- The piece ties together the two lower side tubes of a crystal growth furnace's base. One sits at mid-length and one 515 mm to either side; all three should be the same.
- Side tubes: 50 mm square, on the same level, with inner faces 732 mm apart. Those faces are flat and unbroken.
- The middle piece carries the mast. Two uprights, 50 mm square, stand on its top, centred 284 mm to each side of its middle.
- In normal use, each upright presses down with up to 1.2 kN. While only the cabinet and console hang on the mast, each also twists the piece about its length with 133 N m.
- At the two end places, 12 mm levelling plates join its inner side, over 115 mm from each end.
- It works indoors, in room air.
- 36 are needed a year.

The twist decides the section. A closed tube bears it far better than a channel or an angle, so I use 50 × 50 × 2.5 mm square tube in S235. The 133 N m gives 133,000 / (2 × 47.5² × 2.5) = 12 MPa of shear. Each upright stands 82 mm from the nearest side tube, so bending adds 1,200 N × 82 mm / 6,900 mm³ = 14 MPa. The steel yields at 235 MPa.

At 50 mm wide, the tube gives the uprights a seat of their own size, and its top lies level with the side tubes.

It is sawn square to 732 mm and welded in between the side tubes. Their walls close both ends, so heated air would blow out through the last of the weld. A 4 mm hole through one wall, at mid-length and well away from all the welds, lets it escape. The tube is powder-coated with the finished frame.

The part in build123d (millimetres):

```python
"""Cross tube, drawn standing on one end: its length runs up Z from 0, and its underside in the frame faces +X."""

from build123d import *

TUBE, TUBE_WALL, TUBE_R = 50, 2.5, 4
BASE_W = 832
VENT = 4  # vent hole of each tube that welding closes
RIGHT = (1, 0, 0)
HIGH = (Align.CENTER, Align.CENTER, Align.MAX)


def seat(point, way, across=None):
    """A place whose z axis points along way."""
    return Plane(origin=point, x_dir=across, z_dir=way).location


def drill(places, d, depth, origin=Location()):
    """Holes that start at the places and run against their z axes, in the piece that stands at origin."""
    with Locations(*[origin.inverse() * place for place in places]):
        Cylinder(d / 2, depth, align=HIGH, mode=Mode.SUBTRACT)


def tube_section():
    with BuildSketch() as sketch:
        RectangleRounded(TUBE, TUBE, TUBE_R)
        RectangleRounded(TUBE - 2 * TUBE_WALL, TUBE - 2 * TUBE_WALL, TUBE_R - TUBE_WALL, mode=Mode.SUBTRACT)
    return sketch.sketch


length = BASE_W - 2 * TUBE

with BuildPart() as tube:
    extrude(tube_section(), length)
    drill([seat((TUBE / 2, 0, length / 2), RIGHT)], VENT, 2 * TUBE_WALL)

result = tube.part
```
